The handle of a 100 A isolator sits on the hinged cover of a power bay and locks that cover shut while the supply is on. The cover is only 1 mm sheet, with a window 110 mm wide and 130 mm high round the handle, so a plate on its front must carry the handle.

All positions are from the handle's axis. The cover's left edge is 60 mm to the left. Four M4 nuts sit in the cover, 13 mm to the left and 173 mm to the right, each 110 mm above and below. The handle's base lies on the plate's front and is held from behind by two M5 screws, 42 mm to either side. A round cup of 32 mm passes through to the back. The plate takes the hand's twist and any pull on the locked cover. It must close the window fully. Dry indoor air; 1,000 a year.

A flat plate does the whole job, so nothing is folded. It is laser cut from 2 mm DC01, twice the cover's thickness, because it spans the open window and takes the handle's load there.

It measures 278 x 240 mm with 4 mm corners. Its left edge stops 59 mm from the handle's axis, 1 mm inside the cover's edge. Above and below it reaches 10 mm past the M4 screws, and it overlaps the window all round, so no finger can get in.

The holes follow the neighbours: four of 4.5 mm for the M4 screws, two of 5.3 mm for the M5 screws, and one of 34 mm round the 32 mm cup. That leaves 1 mm all round the cup, and the small play in the screw holes lets the fitter line the handle up with the switch's shaft behind. Powder coat finishes it.

CAD program (FreeCAD, mm):

```python
"""Switch plate. The origin is the middle of its front; the handle's axis is 80 mm to the left, at x = -80.

SWITCH_X and PLATE_X are the places of the handle's axis and the plate's middle from the machine's left side.
"""

import FreeCAD as App
import Part
from FreeCAD import Vector

CLEAR = 5.3
SWITCH_X = 518
SWITCH_PITCH = 84
PLATE_X, PLATE_W, PLATE_H, PLATE_T = 598, 278, 240, 2


def hole(x, y, diameter):
    return Part.makeCylinder(diameter / 2, PLATE_T, Vector(x, y, -PLATE_T))


plate = Part.makeBox(PLATE_W, PLATE_H, PLATE_T, Vector(-PLATE_W / 2, -PLATE_H / 2, -PLATE_T))
corners = [e for e in plate.Edges if abs(e.tangentAt(e.FirstParameter).z) > 0.99]
plate = plate.makeFillet(4, corners)

holes = [hole(x, y, 4.5) for x in (-186 / 2, 186 / 2) for y in (-(PLATE_H - 20) / 2, (PLATE_H - 20) / 2)]

axis_x = SWITCH_X - PLATE_X
holes += [hole(axis_x + dx, 0, CLEAR) for dx in (-SWITCH_PITCH / 2, SWITCH_PITCH / 2)]
holes.append(hole(axis_x, 0, 34))

result = plate.cut(holes)
Part.show(result)
```
